When a robotic mower parks, it charges through one bare contact on each side of its roof.

Datum: x outward from the centre, y forward, z up. The left side is a mirror image, and one part should serve both.

- Seat: two bosses at z = 221, x = 127, y = 437 and 453, with pilots for 2.9 mm screws. The charging lead's lug goes under one screw.
- The dock's spring leaf, 12 mm wide, bears inward with 5 N at z = 249. It wipes along y as the mower drives in.
- The contact face must stand at x = 147, upright, and stay within 0.5 mm under that force.
- Parking varies by a few millimetres along y.
- 3 A at 37.8 V. Rain, dew and grass juice.
- 120,000 a year.

A bent strip does the whole job: a foot on the bosses and an upright face for the leaf. I stamp it from 1.2 mm phosphor bronze, which conducts well and resists corrosion, and nickel plate it against grass juice and wear.

The face stands 20 mm outward from the screws and rises 33 mm, to z = 254, so nearly all of the leaf's width bears on it. It is 26 mm long in the wiping direction, which covers the spread in parking.

The leaf's 5 N acts 28 mm above the seat and bends the strip with 140 N mm. Across the two 3.4 mm screw holes that gives about 30 MPa, and the face yields about 0.25 mm, more than half of it from the foot.

The inside of the bend has a radius of about 2.5 mm, twice the thickness, so the strip won't crack. The part is symmetrical about its middle, so turned round it fits the other side.

The part in CadQuery (millimetres):

```python
"""Charging plate. Own origin: between its screws, on its seat."""

import cadquery as cq

SMALL = (2.9, 9.5, 5.5, 2.4, 2.3, 3.4, 6.2)
CONTACT_X = 147
CONTACT_WIDE = 26
CONTACT_Z = 221
CONTACT_TOP = 254
CONTACT_THICK = 1.2
CONTACT_SCREW_X, CONTACT_PITCH = 127, 16

CONTACT_HOLES = [(0, s * CONTACT_PITCH / 2) for s in (1, -1)]
PLATE_REACH = CONTACT_X - CONTACT_SCREW_X
PLATE_HIGH = CONTACT_TOP - CONTACT_Z
PLATE_BEND = 2.6 * CONTACT_THICK  # radius of the middle line

plate = (
    cq.Workplane("XZ")
    .polyline([
        (-6, 0),
        (PLATE_REACH, 0),
        (PLATE_REACH, PLATE_HIGH),
        (PLATE_REACH - CONTACT_THICK, PLATE_HIGH),
        (PLATE_REACH - CONTACT_THICK, CONTACT_THICK),
        (-6, CONTACT_THICK),
    ])
    .close()
    .extrude(CONTACT_WIDE / 2, both=True)
)

# The bend, outside and inside
plate = plate.edges("|Y and >X and <Z").fillet(PLATE_BEND + CONTACT_THICK / 2)
plate = plate.edges(
    cq.selectors.NearestToPointSelector((PLATE_REACH - CONTACT_THICK, 0, CONTACT_THICK))
).fillet(PLATE_BEND - CONTACT_THICK / 2)

holes = cq.Workplane("XY").pushPoints(CONTACT_HOLES).circle(SMALL[5] / 2).extrude(CONTACT_THICK)

result = plate.cut(holes)
```
